The handle of a cabinet latch turns a flat steel cam inside the door. Two identical stops on the door end its travel, one when latched and one when free.

Distances are from the door's inner face.

- The cam is 4 mm thick and lies between 16 and 20 mm. One of its straight edges arrives square to the stop.
- The hardest blow comes from a full hand on the handle: 20 N m at 27.7 mm from the axis, so 720 N parallel to the door.
- A latch rod sweeps past from 21.6 mm up; the stop stays below that.
- The door is 2 mm steel sheet. It must not dent or show the fixing outside.
- The stop is coated with the door and stays for life.
- Yearly need: 800.

The blow lands 18 mm above a thin door, so the stop has to spread 720 N × 18 mm = 13 N m into the sheet. The shape is an angle 80 mm long, struck on its end. Along that length the tipping moment becomes only about 160 N at the ends of the foot.

Turned to take the blow on its flat side, the same 2.5 mm leg would see some 134 MPa in bending, close to yield for this steel. End-on, it works along its own plane.

The leg is 20 mm high, so it covers the cam's full 4 mm edge and stays 1.6 mm under the rod. Contact is 2.5 × 4 mm: 72 MPa.

The 22 mm foot is spot welded to the door's inner face. A broad flat copper electrode backs the outside, so the dents fall on the foot and the coat covers the faint mark left on the door. The part is galvanised DX51D, laser cut and bent once.

CAD program (build123d, mm):

```python
"""Cam stop. Struck on its end by the cam: the upper one when latched, the lower one when free.

The door's inner face is z = 0, and the leg points away from it to -z.
"""

from build123d import *

BODY_T = 2.5  # 12 gauge in the nearest stock sheet
DOOR_T = 2  # 14 gauge
STRIKE = 23  # from the door's outer face, as are ROD_FACE and CAM_BACK, to the cabinet's front flanges, behind which the rods catch
LATCH_PLAY = 0.6
M8_WASHER = 1.6
ROD_FACE = STRIKE + LATCH_PLAY
CAM_BACK = ROD_FACE - M8_WASHER
ANGLE_FOOT = 22
STOP_L = 80


def bent(t, *points, r=None):
    """Section of sheet t thick that lies to the left of the path, with inside radius r."""
    r, path = r or t, [Vector(point) for point in points]
    left = [Vector(0, 0, 1).cross(b - a).normalized() for a, b in zip(path, path[1:])]
    turns = list(zip(left[:1] + left, left + left[-1:]))
    other = [p + (a + b) * t / (1 + a.dot(b)) for p, (a, b) in zip(path, turns)]
    with BuildSketch(mode=Mode.PRIVATE) as section:
        Polygon(*path, *other[::-1], align=None)
        for p, q, (a, b) in list(zip(path, other, turns))[1:-1]:
            for corner, radius in zip((p, q) if a.cross(b).Z < 0 else (q, p), (r, r + t)):
                fillet(section.vertices().sort_by_distance(corner)[0], radius)
    return section.sketch


height = CAM_BACK - DOOR_T
length = STOP_L

with BuildPart(mode=Mode.PRIVATE) as angle:
    with BuildSketch(Plane.YZ):
        add(bent(BODY_T, (0, -height), (0, 0), (-ANGLE_FOOT, 0)))
    extrude(amount=length / 2, both=True)

result = angle.part
```
